- Clamps a customer's M8 × 1 inductive switch to the outside of a gripper, and lets it be changed.
- Switches measure 7.79 to 7.97 mm over the thread.
- Datum: the middle of a flat seat in the gripper's body, 24 mm across and 18 mm along the switch, with R3 corners.
- The switch lies lengthwise over the middle, in a shallow round trough whose lowest line is 0.25 mm below the seat.
- M3 threads in the seat, 5.5 deep: one at 6.3 mm to one side, two at 6.3 mm to the other, 3.6 mm either way along.
- Room above the seat: 18 mm.
- Robot motion shakes it; dry dust, up to 90 °C.
- Needed: 1,200 a year.

Any switch within the thread's limits has to be held, so the height of the saddle decides. It is an 8 mm bore with its centre 3.3 mm above the seat, and its top is at 7.3. With the trough 0.25 below the seat, the switch has 7.55 mm of room. The thinnest, 7.79 mm, is pinched by 0.24 mm as the screws pull down.

The block is 20 × 16.5 × 12.5 mm. It drops into the seat with 2 mm free at each side and 0.75 at each end. The saddle opens downward through a 6 mm gap. Counterbores 3 deep sink the heads of three M3 × 14 screws, which reach 4.5 mm into the body.

It carries little load, so aluminium 6061 will do. It is milled from three sides and black anodised.

The model, in FreeCAD:

```python
"""Sensor bracket."""

import math

import FreeCAD as App
import Part
from FreeCAD import Vector

EDGE = 0.3
BRACKET_W = 20
BRACKET_L = 16.5
BRACKET_H = 12.5
BRACKET_SCREWS = ((-6.3, 0), (6.3, 3.6), (6.3, -3.6))
BRACKET_CLEAR_D, BRACKET_CBORE_D, BRACKET_CBORE_DEPTH = 3.2, 5.8, 3
SENSOR_D = 8
SENSOR_H = 3.3
BRACKET_SLIT = 6

bracket = Part.makeBox(BRACKET_W, BRACKET_L, BRACKET_H, Vector(-BRACKET_W / 2, -BRACKET_L / 2, 0))
upright = [e for e in bracket.Edges if e.BoundBox.ZLength > BRACKET_H / 2]
bracket = bracket.makeChamfer(EDGE, upright)
top = [e for e in bracket.Edges if e.CenterOfMass.z > BRACKET_H - 0.01]
bracket = bracket.makeChamfer(EDGE, top)

# Sensor bore, open to the bottom through the slit
r = SENSOR_D / 2
x = BRACKET_SLIT / 2
y = -BRACKET_L
z_low = -SENSOR_H / 2
z_meet = SENSOR_H - math.sqrt(r**2 - x**2)
left, right = Vector(-x, y, z_meet), Vector(x, y, z_meet)
low_left, low_right = Vector(-x, y, z_low), Vector(x, y, z_low)
profile = Part.Wire([
    Part.LineSegment(low_left, left).toShape(),
    Part.Arc(left, Vector(0, y, SENSOR_H + r), right).toShape(),
    Part.LineSegment(right, low_right).toShape(),
    Part.LineSegment(low_right, low_left).toShape(),
])
bracket = bracket.cut(Part.Face(profile).extrude(Vector(0, 2 * BRACKET_L, 0)))

for px, py in BRACKET_SCREWS:
    hole = Part.makeCylinder(BRACKET_CLEAR_D / 2, BRACKET_H + 2, Vector(px, py, -1))
    cbore = Part.makeCylinder(
        BRACKET_CBORE_D / 2, BRACKET_CBORE_DEPTH + 1, Vector(px, py, BRACKET_H - BRACKET_CBORE_DEPTH)
    )
    bracket = bracket.cut(hole).cut(cbore)

result = bracket.removeSplitter()
Part.show(result)
```
